Background: a robot joint's holding brake squeezes a lined disc between a steel armature, pressed on by springs, and a fixed plate. To open the brake, an electromagnet draws the armature back. This piece is the core of that disc.

Requirements, measured from the shaft's axis:
- carry a bonded friction ring, 40 × 56 × 0.5 mm, on each face;
- take its drive from a steel hub, Ø32 with four flats 29 mm apart;
- slide freely along the hub, since it has to centre itself between the two plates, with only 0.2 mm of total clearance when released;
- pass 1.6 Nm;
- turn at up to 2,592 rpm with the brake open;
- come off rearward by hand when the linings are worn.

The spacers between the plates are cut to suit the finished disc. Annual quantity is 600.

The disc has to be flat, light and free to float. It is laser cut from 1 mm stainless 304 and tumbled to take off the burr. Stainless needs no plating that could bind on the hub, and 304 is practically non-magnetic, so the armature does not draw it along when the brake opens.

The outside is Ø56, like the linings. The opening copies the hub's outline with 0.25 mm of play: 29.25 mm across the flats and Ø32.25 at the corners. The disc can then slide and tilt slightly to find its place. The play lets the shaft turn about 1° either way before the flats bear.

The flats bear near their ends, about 6.5 mm from their middles. Each carries 1,600 / (4 × 6.5) = 62 N, which a 1 mm edge of this steel takes.

The part in build123d (millimetres):

```python
"""Brake disc. Floats on the rotor hub's four flats, with a lining bonded to each face."""

from build123d import *

BRAKE_D = 56
BRAKE_CORE_T = 1
LASER_PLAY = 0.25
DRIVE_HUB_D = 32
DRIVE_HUB_AF = 29


def hub_flats(play=0):
    with BuildSketch() as flats:
        Circle((DRIVE_HUB_D + play) / 2)
        Rectangle(DRIVE_HUB_AF + play, DRIVE_HUB_AF + play, mode=Mode.INTERSECT)
    return flats.sketch


with BuildPart() as disc:
    with BuildSketch():
        Circle(BRAKE_D / 2)
        add(hub_flats(LASER_PLAY), mode=Mode.SUBTRACT)
    extrude(amount=BRAKE_CORE_T)

result = disc.part
```
